A sheet-metal cabin of about 330 kg stands on the steel deck of a machine and has to be bolted down from inside. Eight of these parts fasten it.

- The cabin's lowest member is a 40 mm square steel tube that rests on the deck.
- The deck has an M8 thread 48.5 mm behind the tube's inner face at each place.
- The cabin must come off again for major service.
- The cabin's weight holds it down, even if someone pushes with 600 N near its top. Allow 300 N sideways on one part.
- Indoors, painted with the cabin. 160 a year.

Since the cabin's own weight keeps it down, the part only has to stop it from shifting. A flat tab is enough: 40 x 70 x 4 mm, laser cut from S235 and welded to the tube's inner face.

It lies flat on the deck, so tightening the screw does not bend it. The 13 mm hole for M8 is 48.5 mm from the welded edge, which leaves room for the screw head and a key beside the tube.

The usual 9 mm hole would be too tight. It would give the screw 0.5 mm of play each way, while the outer screws lie nearly 2 m apart, and over that length a welded cabin and deck can differ by 2 mm or more, so some screws would miss their threads. The 13 mm hole gives 2.5 mm of play each way. It is as wide as the screw's head, so a washer of 24 mm, 2 mm thick, goes under each head. Friction then stops the cabin from shifting: at a coefficient of 0.1, 300 N needs a clamping force of 3 kN, and a tightened M8 screw gives over 10 kN.

The worst direction is along the tube, where 300 N at the screw bends the tab in its own plane. At the weld this gives 300 x 48.5 / (4 x 40² / 6) = 14 MPa, so the thickness is chosen for easy welding to the tube and not for load.

The tab stays on the cabin when the screw is removed, so there are no loose brackets to refit. It is powder coated with the frame.

The model, in FreeCAD:

```python
"""Cabin cleat. y runs inward from the cabin's outer face, so the tube's inner face and the welded edge lie at y = 41.5; the deck is z = 0."""

import FreeCAD as App
import Part
from FreeCAD import Vector

SKIN = 1.5
BAR = 40
CLEAT = (40, 70, 4)
CLEAT_BOLT_Y = 90
CLEAT_HOLE = 13  # wide for M8, for the scatter of welded cabin and deck; a 24 mm washer covers it

cleat = Part.makeBox(*CLEAT, Vector(-CLEAT[0] / 2, SKIN + BAR, 0))
cleat = cleat.cut(Part.makeCylinder(CLEAT_HOLE / 2, CLEAT[2], Vector(0, CLEAT_BOLT_Y, 0)))

result = cleat
Part.show(result)
```
